Between the hip arm and the thigh rod of a walking aid, the right leg needs a joint piece that lets the rod swing sideways.

Datum: centre of the hinge pin; X along the rod, Z away from the body.
- Arm: its line leans 37 degrees from X toward -Y. It ends in two lugs of 5 mm radius, 18 mm over their outsides, whose bushes leave 10 mm between them.
- Pin: 5 × 18 mm steel, square to the arm's line and to Z. It turns in the bushes and must stay fixed in this piece.
- Swing: 45 degrees each way, ended by the lugs' noses. Above and below their round, these run back in flats to Z ±6, leaning 35 degrees from square to the arm's line.
- Rod: 6 mm aluminium, its end at X 13, with M3 threads across it along Z at X 19.5 and 29.5. It must not turn or pull out.
- Loads: 3 N m about Z; 50 N at the cuff, along the rod's lower end. The rod is bent, so that end runs 82 degrees from X toward -Y, and the pull puts 6.9 N m about Z and 3.5 N m about X on this piece.
- Sweat. 20,000 a year.

The piece joins two directions 37 degrees apart in little room, with a stop and a fixed pin. Die-cast aluminium gives that shape in one shot; only the two bores are reamed. It is painted against sweat.

A knuckle 9.8 mm wide fits between the bushes with 0.1 mm a side. Its bore is 4.99 mm, so the pin presses in. The 3 N m and the pull's 6.9 N m together put about 6 × 9,900 / (5 × 9.8²) = 124 MPa on it, below the casting's yield of some 160 MPa.

A 5 mm thick flange joins the knuckle to the rod's barrel. Its shoulder clears the lugs by 0.4 mm, and meets their noses at the ends of the swing.

The barrel is 11 mm across and holds the rod for 24 mm, where the same moments give only 6 × 9,900 / (6 × 24²) = 17 MPa. Two bosses on the body side take M3 screws into the rod, which hold it against turning and pull and stay out of sight. The 3.5 N m about X puts 3,500 / (2 × 3) = 580 N across each at the rod's surface, which an M3 screw bears.

The model, in CadQuery:

```python
"""Right socket."""

from math import cos, radians, sin, sqrt, tan
import cadquery as cq

HINGE_PRESS = 0.01
ARM_BEND = 37
FORK_W = 18
LUG_R = 5
KNUCKLE_W = 9.8
HINGE_D = 5
HINGE_CLEAR = 0.4
SOCKET_L, SOCKET_W, SOCKET_FLANGE_T, BARREL_D, BARREL_FROM = 37, 17, 5, 11, 8.2
SOCKET_BORE_FROM, SOCKET_SCREWS, SOCKET_BOSS_Z = 13, (19.5, 29.5), 5.8
ROD_D = 6
ROD_DRILL = ROD_D - 0.1
ROD_REAM = ROD_D + 0.03


def turned(*profile):
    """A solid of revolution about Z from (r, z) corners."""
    return cq.Workplane("XZ").polyline(profile).close().revolve(360, (0, 0, 0), (0, 1, 0))


def post(d, z0, z1, draft=0.5):
    """A drafted round post from z0 to z1, d across at z1. A negative draft gives a core pin."""
    return turned((0, z0), (d / 2 + abs(z1 - z0) * tan(radians(draft)), z0), (d / 2, z1), (0, z1))


KNEE = cq.Location(cq.Vector(0, 0, 0), cq.Vector(0, 0, 1), ARM_BEND)  # the hinge in the socket's frame
SHOULDER_X, SOCKET_DRAFT = LUG_R + HINGE_CLEAR, 3


def along_rod(part):
    """Turn a part from Z to the rod's axis."""
    return part.rotate((0, 0, 0), (0, 1, 0), 90)


def along_hinge(part):
    """Turn a part from Z to the hinge's axis."""
    return part.rotate((0, 0, 0), (1, 0, 0), 90).rotate((0, 0, 0), (0, 0, 1), ARM_BEND)


def socket_core():
    """The drafted core for the rod's bore, with its lead-in."""
    r, tip = ROD_DRILL / 2, SOCKET_BORE_FROM + 2.5
    return along_rod(turned((0, tip), (r - 1.3, tip), (r - 0.85, tip + 0.5), (r - 0.25, SOCKET_L - 0.75), (r + 0.5, SOCKET_L), (0, SOCKET_L)))


def socket_flange():
    """The plate that the barrel lies on: a round nose, and behind, the shoulder and the neck to the knuckle."""
    half, neck, nose = SOCKET_W / 2, KNUCKLE_W / 2 - 0.1, SOCKET_L - 1.5 - SOCKET_W / 2
    inside = (half + SHOULDER_X * sin(radians(ARM_BEND))) / cos(radians(ARM_BEND))
    corners = ((SHOULDER_X, FORK_W / 2), (SHOULDER_X, neck), (0, neck), (0, -neck), (SHOULDER_X, -neck), (SHOULDER_X, -inside))
    behind = [(KNEE * cq.Location(cq.Vector(x, y, 0))).toTuple()[0][:2] for x, y in corners]
    return (
        cq.Workplane("XY")
        .polyline([(nose, half), *behind, (nose, -half)])
        .threePointArc((nose + half, 0), (nose, half))
        .close()
        .extrude(SOCKET_FLANGE_T / 2, taper=SOCKET_DRAFT)
        .faces(">Z")
        .edges()
        .filter(lambda e: e.BoundingBox().xmax > nose - 1)
        .fillet(1.2)
        .mirror("XY", union=True)
    )


def socket_casting():
    """Origin on its pin; X along the rod, Z away from the body."""
    r, half, round_end = LUG_R - 0.2, KNUCKLE_W / 2, BARREL_D / 2
    knuckle = along_hinge(turned((0, -half), (r - 1.2, -half), (r, 1.2 - half), (r, half - 1.2), (r - 1.2, half), (0, half)))
    boss, pin = post(6.2, 0, -SOCKET_BOSS_Z, 2), post(3.1, -SOCKET_BOSS_Z, 0, 2)
    barrel = (
        cq.Workplane("XZ")
        .moveTo(BARREL_FROM, 0)
        .threePointArc(
            (BARREL_FROM + round_end * (1 - sqrt(0.5)), round_end * sqrt(0.5)),
            (BARREL_FROM + round_end, round_end),
        )
        .lineTo(SOCKET_L - 1.5, round_end)
        .tangentArcPoint((SOCKET_L, round_end - 1.5), relative=False)
        .lineTo(SOCKET_L, 0)
        .close()
        .revolve(360, (0, 0, 0), (1, 0, 0))
    )
    part = barrel.union(socket_flange()).union(knuckle)
    for x in SOCKET_SCREWS:
        part = part.union(boss.translate((x, 0, 0)))
    for x in SOCKET_SCREWS:
        part = part.cut(pin.translate((x, 0, 0)))
    return part.cut(socket_core())


def make_left_socket():
    floor = SOCKET_BORE_FROM - 0.5
    bore = along_rod(turned((0, floor - 0.3 * ROD_DRILL), (ROD_DRILL / 2, floor), (ROD_DRILL / 2, SOCKET_BORE_FROM),
                            (ROD_REAM / 2, SOCKET_BORE_FROM), (ROD_REAM / 2, SOCKET_L), (0, SOCKET_L)))
    hinge = along_hinge(cq.Workplane("XY").cylinder(KNUCKLE_W, (HINGE_D - HINGE_PRESS) / 2))  # ISO 2338 m6
    return socket_casting().cut(bore).cut(hinge)


result = make_left_socket().mirror("XZ")
```
